Each end of a potted converter module needs one of these, so 6,000 a year; it shuts the end and holds the 0.7 kg module to a plate through 1 m drops. Taking x outward from the module's end face and z up from the plate, the case is 68.2 mm wide and 42 mm high, with its floor's top at z 3.5 and 2.9 mm tapping screws at y ±31.5, z 10 and 36, while an M4 screw with an 8 mm washer enters the plate at x 10, y 0. Two leads leave at z 24, below the potting's surface at z 32, through a grommet made for a 9.5 mm hole in 1.5 mm sheet, and wire clips on the plate begin at x 18.

Closing the end and fixing the module can be one bent piece. It is cut from 1.5 mm aluminium 5052-H32, the thickness the grommet fits, and bent once into an upright and a foot.

The upright is 72 mm wide and 42 mm high, so it covers the case with nearly 2 mm over on each side. The inside bend radius is 1.5 mm and the outside 3 mm. The flat face therefore starts at z 3, below the top of the case's floor, and the potting meets no gap.

The foot is 17 mm long, 1 mm short of the wire clips. Its 5.3 mm hole gives the M4 screw play to find its thread, and the four 3.4 mm holes do the same for the case screws. The aluminium is left bare, so the screws and a toothed washer can carry the earth.

CAD program (FreeCAD, mm):

```python
"""End cap. Its inner face lies at x = 0; the mounting tab points to +x."""

import math

import FreeCAD as App
import Part
from FreeCAD import Vector

CASE_H = 42
PORT_Y = 31.5
PORT_ZS = (10, 36)
CAP_W, CAP_T, CAP_R, CAP_CORNER, CAP_TAB, CAP_SCREW = 72, 1.5, 1.5, 2, 17, 10
GROMMET_Z = 24
GROMMET_HOLE = 9.5
M3_CLEAR = 3.4
TAB_HOLE = 5.3
SIDES = (-1, 1)


def cap_holes():
    """y, z and diameter: for the case screws and the grommet."""
    return [*[(s * PORT_Y, z, M3_CLEAR) for s in SIDES for z in PORT_ZS], (0, GROMMET_Z, GROMMET_HOLE)]


def point(x, z):
    """Point of the profile, on the cap's -y side."""
    return Vector(x, -CAP_W / 2, z)


# Both arcs of the bend share the centre (bend, bend).
bend = CAP_R + CAP_T
outer_mid = bend - bend * math.sqrt(0.5)
inner_mid = bend - CAP_R * math.sqrt(0.5)

profile = Part.Wire([
    Part.makeLine(point(bend, 0), point(CAP_TAB, 0)),
    Part.makeLine(point(CAP_TAB, 0), point(CAP_TAB, CAP_T)),
    Part.makeLine(point(CAP_TAB, CAP_T), point(bend, CAP_T)),
    Part.Arc(point(bend, CAP_T), point(inner_mid, inner_mid), point(CAP_T, bend)).toShape(),
    Part.makeLine(point(CAP_T, bend), point(CAP_T, CASE_H)),
    Part.makeLine(point(CAP_T, CASE_H), point(0, CASE_H)),
    Part.makeLine(point(0, CASE_H), point(0, bend)),
    Part.Arc(point(0, bend), point(outer_mid, outer_mid), point(bend, 0)).toShape(),
])
part = Part.Face(profile).extrude(Vector(0, CAP_W, 0))

# The only edges as short as the sheet is thick are those at the four free corners.
corners = [e for e in part.Edges if abs(e.Length - CAP_T) < 1e-6]
part = part.makeFillet(CAP_CORNER, corners)

for y, z, d in cap_holes():
    part = part.cut(Part.makeCylinder(d / 2, CAP_T, Vector(0, y, z), Vector(1, 0, 0)))
part = part.cut(Part.makeCylinder(TAB_HOLE / 2, CAP_T, Vector(CAP_SCREW, 0, 0)))

result = part
Part.show(result)
```
